A wire guard stands in front of a robot's fan on two M4 rods. This part holds both rods from behind the motor's mounting plate.

- The plate is 6 mm thick and 36 mm wide. An M5 bolt stands out of its back; the plate reaches 13 mm above the bolt and 15 mm below.
- Two struts run beside the plate, 30 mm apart.
- The rods lie 58.3 mm above and below the bolt, parallel to it.
- A push on the guard may put 50 N on one rod, away from the plate.
- The part must not swing round the bolt, and must come off by hand once the guard is unscrewed.

One is made a year, for dry indoor use.

With 50 N on one rod, the bending moment at the bolt is 2.9 N m. That decides the material and the thickness. At the bolt hole the section is 8.5 mm wide and 6 mm thick, so the stress is about 57 MPa. Clear maple with its grain along the arm bears roughly 100; plywood, with part of its plies running across, could still break. But 100 is an average, and a clear lath may break at 80. A 6 mm lath would leave only 5 mm at the bolt hole, where the stress of about 82 MPa could break it; hence the 7 mm. Even so, a weak lath bears only 1.4 times the load, so the lath must be free of knots.

The arm is routed from a planed lath, 14 × 7 mm and 136 mm long, which leaves nearly 10 mm of wood beyond each rod's centre. It passes between the struts with 8 mm on each side.

A housing 1 mm deep and 28.2 mm long fits over the plate's 28 mm and stops the arm from turning, so one bolt with a wing nut is enough. The holes are 5.5 mm for the bolt and 4.5 mm for the rods. The 16 mm bolt ends 0.3 mm inside the wing nut, which still has about 6 mm of thread on it. Rods of 82 mm would end flush with the nuts behind the arm, so their designer is asked for 83 mm.

The model, in CadQuery:

```python
"""Guard arm."""

import math
import cadquery as cq

FIT = 0.2  # the housing is this much longer than the plate it fits over
CLEAR = {4: 4.5, 5: 5.5}  # clearance holes by thread
PLATE_TOP = 13
PLATE_BOTTOM = -15
ARM_W, ARM_L, ARM_T, HOUSING = 14, 136, 7, 1  # the housing leaves 6 at the bolt hole
GUARD_SQUARE = 82.5  # hole square of a 92 mm fan
GUARD_EYE = GUARD_SQUARE / 2 / math.cos(math.pi / 4)


def arm_housing():
    """The housing across the arm that takes the motor plate and keeps the arm from turning."""
    return (
        cq.Workplane("XY", origin=(0, (PLATE_TOP + PLATE_BOTTOM) / 2, ARM_T - HOUSING))
        .rect(ARM_W + 8, PLATE_TOP - PLATE_BOTTOM + FIT)
        .extrude(HOUSING)
        .edges("|Z")
        .fillet(3)
    )


result = (
    cq.Workplane("XY")
    .box(ARM_W, ARM_L, ARM_T, centered=(True, True, False))
    .cut(arm_housing())
    .faces("<Z")
    .workplane(origin=(0, 0, 0))
    .hole(CLEAR[5])
    .pushPoints([(0, -GUARD_EYE), (0, GUARD_EYE)])
    .hole(CLEAR[4])
)
```
